Two of these bars carry the trays and screen of a serving robot; one part must fit left and right. Both lean back 9°. Datum: inner face, fore-and-aft middle y 0, h 0 at the deck and measured up the bar.

- Steel foot on the inner face: M6 bolts at y ±22, h −39 and −21, heads inside the bar; 6 mm pins at y ±28, h −30, one with a collar 8×1.5 beneath the foot.
- Tray brackets, inner face: M5 at y ±24, h 41, 258, 475; spare pair at 746.
- Top bridge: a steel leg 5×62 enters from above down to h 732, its outer face 15 mm from the datum; M5 screws from outside at h 742 and 764.
- Covers: 2.9 mm screws through the inner face at y 0, h 101, 318, 535, 724, into 6.5 mm bosses from outside. The plastic covers are fixed at h 318, and shrink or grow by up to 0.85 mm at the others.

Trays load each bar with 150 N. A grab at the top gives 50 N m at the foot, any direction. Room: 19×71 mm. 8,000 a year.

The bridge's leg goes inside and everything else bolts on, so the bar is a hollow 6063-T6 extrusion, 18 × 70 mm. At 8,000 a year its own die pays, and the die gives unequal walls for free.

The inner wall is 6 mm: 1.2 diameters of thread for the tray screws, and depth for the locating pins. The other walls are 3 mm. That leaves a cavity of 9 × 64 mm, with 1 mm of play at each edge of the leg.

Fore-and-aft, 50 N m gives about 7 MPa at the drilled foot; sideways it stays under 30 MPa.

The outer wall has 11 mm holes so that the M6 heads can pass, and 9 mm holes for the cover bosses. The top is cut at 30°, which leads the leg in. A shallow recess takes the pin's collar.

Apart from that recess, all holes are symmetrical fore and aft, so a half turn makes a left bar a right one. Drilling follows in a jig, then anodising with the two pin holes plugged: the film would narrow them by up to 0.01 mm, and their H7 allows only 0.012 mm.

The model, in CadQuery:

```python
"""Core. Its origin lies on its inner face, level with the deck."""

from math import radians, tan
import cadquery as cq

SIDES = (1, -1)  # on a left bar +x is the robot's left and the screen faces -y; a right bar is turned round
CLEARANCE = {3: 3.4, 4: 4.5, 5: 5.5, 6: 6.6, 8: 9}  # ISO 273 medium
LEAD_IN = 0.4
MOUNT_Y, MOUNT_PITCH, FIRST_MOUNT_H, SPARE_MOUNT_H = 24, 217, 41, 746
MOUNTS_H = [FIRST_MOUNT_H + k * MOUNT_PITCH for k in range(3)]
MOUNTS = [(s * MOUNT_Y, h) for h in (*MOUNTS_H, SPARE_MOUNT_H) for s in SIDES]
COVER_SCREWS_H = [h + 60 for h in MOUNTS_H] + [724]
DATUM_H = COVER_SCREWS_H[1]
FLOATING_H = [h for h in COVER_SCREWS_H if h != DATUM_H]
DOWEL = (6, 12)
CORE = (18, 70)
CORE_WALLS = (6, 3)
CORE_H = (-55, 765)
CORE_MITRE = 30  # the slanted top leads the bridge's leg in
FOOT_SCREWS = [(s * 22, h) for s in SIDES for h in (-39, -21)]
FOOT_DOWELS = [(s * 28, -30) for s in SIDES]  # a dowel and a diamond pin set the upright's lean
COLLAR_SEAT = (8.5, 1.6)
DRILL_POINT = 118
BRIDGE_SCREWS_H, MOUNT_THREAD = (742, 764), 5
CORE_INNER_HOLES = {MOUNT_THREAD: MOUNTS, CLEARANCE[6]: FOOT_SCREWS, CLEARANCE[3]: [(0, DATUM_H)], 4.6: [(0, h) for h in FLOATING_H]}
CORE_OUTER_HOLES = {11: FOOT_SCREWS, 9: [(0, h) for h in COVER_SCREWS_H], CLEARANCE[5]: [(0, h) for h in BRIDGE_SCREWS_H]}


def core_tube(length):
    inner, outer = CORE_WALLS
    cavity = (
        cq.Workplane("XY", origin=(inner, 0, CORE_H[0]))
        .box(CORE[0] - inner - outer, CORE[1] - 2 * outer, length, centered=(False, True, False))
        .edges("|Z")
        .fillet(0.8)
    )
    return (
        cq.Workplane("XY", origin=(0, 0, CORE_H[0]))
        .box(*CORE, length, centered=(False, True, False))
        .edges("|Z")
        .fillet(1)
        .cut(cavity)
    )


top = CORE_H[1] + CORE[0]
mitre = (
    cq.Workplane("XZ")
    .polyline([(0, CORE_H[1]), (CORE[0], CORE_H[1] + CORE[0] * tan(radians(CORE_MITRE))), (CORE[0], top), (0, top)])
    .close()
    .extrude(CORE[1], both=True)
)
core = core_tube(top - CORE_H[0]).cut(mitre)

inner_face = cq.Workplane("YZ")
outer_face = cq.Workplane("YZ", origin=(CORE[0], 0, 0))

# Reamed H7 holes, one with a lead-in at the mouth and one with a collar seat
dowel, pin = [cq.Vector(0, y, h) for y, h in FOOT_DOWELS]
along = cq.Vector(1, 0, 0)
core = core.cut(inner_face.pushPoints(FOOT_DOWELS).circle(DOWEL[0] / 2).extrude(CORE_WALLS[0]))
lead_in = cq.Solid.makeCone(DOWEL[0] / 2 + LEAD_IN, DOWEL[0] / 2, LEAD_IN, dowel, along)
core = core.cut(cq.Workplane(obj=lead_in))
core = core.cut(inner_face.pushPoints(FOOT_DOWELS[1:]).circle(COLLAR_SEAT[0] / 2).extrude(COLLAR_SEAT[1]))
drill_point = cq.Solid.makeCone(
    COLLAR_SEAT[0] / 2, 0, COLLAR_SEAT[0] / 2 / tan(radians(DRILL_POINT / 2)), pin + along * COLLAR_SEAT[1], along
)
core = core.cut(cq.Workplane(obj=drill_point))

for diameter, spots in CORE_INNER_HOLES.items():
    core = core.cut(inner_face.pushPoints(spots).circle(diameter / 2).extrude(CORE_WALLS[0]))
for diameter, spots in CORE_OUTER_HOLES.items():
    core = core.cut(outer_face.pushPoints(spots).circle(diameter / 2).extrude(-CORE_WALLS[1]))

result = core
```
